This is the top of a miniature motor's rotor: it joins the shaft to the magnet ring and spaces the magnets. There is no balancing machine, so the rotor must run true by its fits.

Datum: the underside at the shaft, where a washer 2 mm across runs; up is positive.
- Shaft: 1.0 mm across; turns with this part.
- Steel ring: bore 9.5 mm, outside 10.5 mm, upper end at +0.5 mm; turns with this part.
- Twelve magnets: 26° each on a 30° pitch, radius 4.23 to 4.73 mm, upper ends at -0.7 mm.
- Coils: up to -0.4 mm, inside a radius of 3.6 mm. Stator: radius 4.0 mm, up to -0.9 mm.
- The propeller's hub, 5.7 mm across, rests on top at +1.6 mm; its blades pass 0.3 mm higher.

It carries 2 N mm at 55,000 rpm. Low mass and air over the coils are wanted. 80,000 a year.

Everything that must be concentric is turned in one chucking: spigot, shoulder, underside and bore. Aluminium 6061-T6 keeps the rotor light; the part is milled from below afterwards, reamed and anodised.

The spigot is 9.53 mm across, about 0.03 mm tight in the ring. Its skirt ends at -0.7 mm and stops the magnets. Twelve teeth continue 0.4 mm further, each 3.4° wide in a 4° gap, so they set the magnets' spacing. The recess inside is 8.7 mm across and clears the stator by 0.35 mm.

The bore is reamed to 0.985 mm and grips over 1.5 mm. Carrying 2 N mm there needs only about 6 MPa of pressure at a friction of 0.15.

Three curved windows, 2 mm wide, let air reach the coils and remove 0.09 g. The spokes between them are 2 mm wide at the narrowest. A boss 3.4 mm across and 0.25 mm high seats the propeller clear of the rim.

The model, in build123d:

```python
"""Bell cap. Three spokes between hub and rim; the ceiling is at z = 0. Its skirt is pressed into the rotor ring, and ends in a tooth between each two magnets."""

from math import radians, tan
from build123d import *

STATOR_Z = 3.4
TUBE_TOP = 5.95
LEAD_IN = 0.1
BUSH_FLANGE_T = 0.3
WASHER_T = 0.1
END_PLAY = 0.05
CAP_BORE = 0.985
SHEET_T = 0.2
SHEETS = 10
STACK_H = SHEETS * SHEET_T
BELL_D, RING_BORE, RING_Z, RING_L = 10.5, 9.5, 3.1, 3.8
POLES = 12
MAGNET_L = 2.6
MAGNET_Z = STATOR_Z + (STACK_H - MAGNET_L) / 2          # level with the stack, so that they pull neither up nor down
CAP_Z = TUBE_TOP + BUSH_FLANGE_T + END_PLAY + WASHER_T  # the cap's ceiling, 0.4 over the coils
CAP_T, CAP_CHAMFER, CAP_BOSS_D, CAP_BOSS_H = 1.35, 0.4, 3.4, 0.25
CAP_SPIGOT_D, CAP_RECESS_D, COMB_H, COMB_ARC = RING_BORE + 0.03, 8.7, 0.4, 3.4
CAP_SHOULDER, CAP_SKIRT = RING_Z + RING_L - CAP_Z, CAP_Z - MAGNET_Z - MAGNET_L      # above and below the ceiling
CAP_WINDOWS, CAP_WINDOW_R, CAP_WINDOW_W, CAP_WINDOW_ARC = 3, 3.3, 2, 44

bore, spigot, tip = CAP_BORE / 2, CAP_SPIGOT_D / 2, -CAP_SKIRT - COMB_H
with BuildPart() as cap:
    with BuildSketch(Plane.XZ):
        Polygon((bore, LEAD_IN), (bore + LEAD_IN, 0), (CAP_RECESS_D / 2, 0), (CAP_RECESS_D / 2, tip), (spigot - LEAD_IN, tip), (spigot, -CAP_SKIRT),
                (spigot, CAP_SHOULDER), (BELL_D / 2, CAP_SHOULDER), (BELL_D / 2, CAP_T - CAP_CHAMFER), (BELL_D / 2 - CAP_CHAMFER, CAP_T),
                (CAP_BOSS_D / 2, CAP_T), (CAP_BOSS_D / 2, CAP_T + CAP_BOSS_H), (bore, CAP_T + CAP_BOSS_H), align=None)
    revolve(axis=Axis.Z)
    with BuildSketch(Plane.XY.offset(tip)):
        half = BELL_D * tan(radians(360 / POLES - COMB_ARC) / 2)
        with PolarLocations(0, POLES):
            Polygon((1, half / BELL_D), (1, -half / BELL_D), (BELL_D, -half), (BELL_D, half), align=None)
    extrude(amount=COMB_H, mode=Mode.SUBTRACT)
    with BuildSketch():
        with PolarLocations(0, CAP_WINDOWS):
            SlotArc(Edge.make_circle(CAP_WINDOW_R, start_angle=-CAP_WINDOW_ARC / 2, end_angle=CAP_WINDOW_ARC / 2), CAP_WINDOW_W)
    extrude(amount=CAP_T, mode=Mode.SUBTRACT)

result = cap.part
```
